Hanging ironwork for a three-sheave rope block: it carries the sheave pin from a hook or lashing up to 40 mm thick. 200 a year, in salt spray.

Lengths are from the pin's axis toward the crown, widths from the block's mid-plane.

- Pin: 24.8 mm.
- Sheaves centred at 0 and ±51 mm load it with 21.4 kN in all; an outer one takes up to 8.56 kN, the middle one 7.06 kN. Proof is double, with no lasting set.
- The wooden shell ends at 118 mm and must carry none of this.
- Steel may pass through four grooves, open at the crown, 46.8 mm wide. They lie from 16 to 25 mm and from 67 to 76 mm on each side, and end round, 35.9 mm beyond the pin.
- Groove positions vary by 0.45 mm (inner) and 1.15 mm (outer).
- Top no higher than 280 mm.
- No crevices that hold water.

One S355 forging runs from hook to pin, so there is no joint to fail or rust. The straps' faces are milled, the four pin holes drilled in line, and the whole is galvanised and painted.

Each groove takes a strap 45 × 6.5 mm, with at least 0.9 mm free on each face of the inner ones and 1.25 mm on the outer. An inner strap takes most: 3.4 kN from the worst sheave and 3.5 from the middle one. On 128 mm² beside the 25.25 mm hole, that is 54 MPa. The hole leaves room for zinc. Wedge-shaped tips find the grooves, and 5.5 mm radii ease the straps' roots.

A 16 mm cross-head joins the straps, 4 mm clear of the wood. From it rises a 26 mm round bail, with a bow 58 mm wide inside for the hook and its top at 238 mm. Its stress at proof is to be tested.

The part in CadQuery (millimetres):

```python
"""Binding. One forging from bow to pin, with no joint in the load's path.

The origin is the middle of the wooden shell. X runs from crown to tail, with the pin's axis at X = 9, and Z runs along the pin.
"""

from math import cos, radians, sin, tan
import cadquery as cq

LENGTH = 218
PARTITION_T = 19
SLOT_W = 32
PIN_X = 9  # toward the tail, so that the rope passes at the crown only
STRAP_HOLE = 25.25
BAIL_D, BAIL_R, BAIL_TOP = 26, 42, 120  # top: height over the crown
BAIL_SPREAD, LEG, FLARE_R, FLARE = 12, 40, 80, 18  # each leg's angle and straight length, and its outward sweep
CROSS_HEAD_T, BLEND, ROOT_R = 16, 4, 5.5  # BLEND rounds the bail's feet, ROOT_R the straps' roots
STRAP_T, STRAP_W, STRAP_END = 6.5, 45, 35
STRAP_LEAD, WEDGE = 10, 12  # length and half angle of the tip that finds the groove
IRON_PLAY, CROWN_GAP = 0.9, 4  # from the wood to the straps and to the cross-head
OUTER_PLAY = 1.25  # on both faces of the outer straps, for the scatter and swelling of the stacked boards
CROWN = -LENGTH / 2
PITCH = SLOT_W + PARTITION_T
PARTITION_Z, CHEEK_Z = SLOT_W / 2, SLOT_W / 2 + PITCH  # their grooved faces
SHOULDER = CROWN - CROWN_GAP  # where the straps meet the cross-head
STRAP_ZS = [side * (z + STRAP_T / 2) for side in (1, -1) for z in (CHEEK_Z + OUTER_PLAY, PARTITION_Z + IRON_PLAY)]
FORK_W, FORK_TOP, FORK_TIP = 2 * max(STRAP_ZS) + STRAP_T, SHOULDER - CROSS_HEAD_T, PIN_X + STRAP_END
BOW_X = CROWN - BAIL_TOP + BAIL_D / 2 + BAIL_R  # centre of the bow


def comb():
    # The cross-head over the crown and the four straps that hang the pin from it, seen edgeways and long at both ends
    half, lead = STRAP_T / 2, FORK_TIP - STRAP_LEAD
    outline = [(SHOULDER, -half), (lead, -half), (lead + half / tan(radians(WEDGE)), 0), (lead, half), (SHOULDER, half)]
    body = cq.Workplane("XY").box(2 * CROSS_HEAD_T, 2 * STRAP_W, FORK_W).translate((SHOULDER - CROSS_HEAD_T, 0, 0))
    for z in STRAP_ZS:
        body = body.union(
            cq.Workplane("XZ", origin=(0, 0, z)).polyline(outline).close().extrude(STRAP_W, both=True)
        )
    roots = cq.selectors.BoxSelector((SHOULDER - 1, -1, -FORK_W), (SHOULDER + 1, 1, FORK_W))
    return body.edges("|Y").edges(roots).fillet(ROOT_R)


def bail():
    def on_bow(angle):
        return BOW_X + BAIL_R * cos(radians(angle)), BAIL_R * sin(radians(angle))

    chord, slope = 2 * FLARE_R * sin(radians(FLARE / 2)), radians(BAIL_SPREAD + FLARE / 2)
    path = (
        cq.Workplane("XZ")
        .moveTo(BOW_X - BAIL_R, 0)
        .threePointArc(on_bow(135 + BAIL_SPREAD / 2), on_bow(90 + BAIL_SPREAD))
        .polarLine(LEG, BAIL_SPREAD)
        .tangentArcPoint((chord * cos(slope), chord * sin(slope)), relative=True)
        .wire()
    )
    return (
        cq.Workplane("XY")
        .center(BOW_X - BAIL_R, 0)
        .circle(BAIL_D / 2)
        .sweep(path.val())
        .mirror("XY", union=True)
    )


def forging(prongs):
    """The prongs, rounded over the cross-head and at the tips, with the bail blended in."""
    feet = cq.selectors.BoxSelector(
        (FORK_TOP - 1, -STRAP_W / 2, -FORK_W / 2 + 1),
        (SHOULDER - 2, STRAP_W / 2, FORK_W / 2 - 1),
        boundingbox=True,
    )
    return (
        cq.Workplane("XY")
        .center((FORK_TOP + FORK_TIP) / 2, 0)
        .slot2D(FORK_TIP - FORK_TOP, STRAP_W)
        .extrude(FORK_W, both=True)
        .intersect(prongs)
        .union(bail())
        .edges(feet)
        .fillet(BLEND)
    )


pin_hole = cq.Workplane("XY").center(PIN_X, 0).circle(STRAP_HOLE / 2).extrude(FORK_W, both=True)
result = forging(comb()).cut(pin_hole)
```
